Furniture and skirting boards are what this part meets, thousands of times, at the front of a floor robot that weighs 1.7 kg when full and runs at 0.28 m/s. It sits on the bumper's face, which has a radius of 133.3 mm about the robot's upright axis at its lower edge, 19 mm above the floor, and leans inward by 0.6 degrees; a sensor window begins at 27.7 mm, and the bumper's ends lie 4 mm ahead of the axis. A straight hit on a wall should stay near 90 N and must leave no mark; the robot may measure 155 mm from the axis to the nose, and 100,000 strips are needed a year.

The robot carries 0.5 × 1.7 × 0.28² = 0.067 J. To stop it at a peak of 90 N takes about 2 × 0.067 / 90 = 1.5 mm of give, so the strip must be soft and several times thicker than that where it hits straight on.

Its outer face is an arc of 137 mm whose centre lies 3 mm ahead of the bumper's. That makes a crescent: about 6.6 mm thick at the nose and under 4 mm at the sides, where hits glance off and width matters more.

EPDM of 45 Shore A resists ageing and is compression moulded to this changing section, which an extruded strip couldn't have. It must be a non-marking grade, filled with silica or clay and tinted grey: the usual carbon black would rub off on white skirting boards. The strip runs from 16 to 27 mm above the floor, just under the window. Its edges are rounded by 1 and 1.8 mm and its ends bevelled, so that nothing peels it off. It is glued on.

The model, in OpenSCAD:

```openscad
// Buffer strip. A crescent, thickest at the nose.

$fn = 96;
BIG_FN = 360;  // for the large radii
eps = 0.01;

DRAFT = 1;
RIB_DRAFT = 0.6;
BUMPER_R = 133.3;
BUMPER_Z = 19;
STRIP_Z0 = 16;
STRIP_Z1 = 27;
STRIP_R = 137;
STRIP_X = 3;
STRIP_END_X = 5.4;
STRIP_ROUND = [1, 1.8];  // lower and upper edge; its ends are bevelled
STRIP_END = 2.3;
STRIP_LEAN = 0.2;  // of the outer wall and of the ends, over their height

x = STRIP_END_X;
y = STRIP_R - STRIP_END;

// The radius at z of a drafted wall that has the radius r at z0.
function leaning(r, z0, z, draft = RIB_DRAFT) = r - (z - z0) * tan(draft);

function bumper_face(z) = leaning(BUMPER_R, BUMPER_Z, z);

// The outline at height z0, drawn to z1; it narrows on the way by the draft.
module prism(points, z0, z1, draft = DRAFT) {
    hull() {
        translate([0, 0, z0])
            linear_extrude(eps) polygon(points);
        translate([0, 0, z1 - eps])
            linear_extrude(eps) offset(delta = -(z1 - z0) * tan(draft)) polygon(points);
    }
}

// Features of the left side, and their twins on the right.
module both() {
    children();
    mirror([0, 1, 0]) children();
}

// Half the section of the disc, as (radius, height), with its rounded edges.
module disc_profile() {
    lean = atan(STRIP_LEAN / (STRIP_Z1 - STRIP_Z0));
    heights = [STRIP_Z0 + STRIP_ROUND[0], STRIP_Z1 - STRIP_ROUND[1]];
    hull() {
        translate([0, STRIP_Z0]) square([1, STRIP_Z1 - STRIP_Z0]);
        for (k = [0, 1])
            translate([leaning(STRIP_R, STRIP_Z0, heights[k], lean) - STRIP_ROUND[k] / cos(lean), heights[k]])
                circle(STRIP_ROUND[k], $fn = 48);
    }
}

// The side view, drawn as (x, z), with the upper corner of the ends rounded.
module side_view() {
    z0 = STRIP_Z0 - 1;
    z1 = STRIP_Z1 + 0.2;
    lean = atan(STRIP_LEAN / (z1 - z0));
    zc = z1 - STRIP_END;
    hull() {
        polygon([[x, z0], [150, z0], [150, z1]]);
        translate([x + (zc - z0) * tan(lean) + STRIP_END / cos(lean), zc])
            circle(STRIP_END);
    }
}

difference() {
    intersection() {
        translate([STRIP_X, 0, 0])
            rotate([0, 0, -90])
                rotate_extrude(angle = 180, $fn = BIG_FN) disc_profile();
        rotate([90, 0, 0])
            linear_extrude(300, center = true) side_view();
    }
    both()
        prism([[x - 1, y - 1], [x + 4, y + 4], [x - 1, y + 4]], STRIP_Z0 - 1, STRIP_Z1 + 1, -DRAFT);
    translate([0, 0, 10])
        cylinder(h = 20, r1 = bumper_face(10), r2 = bumper_face(30), $fn = BIG_FN);
}
```
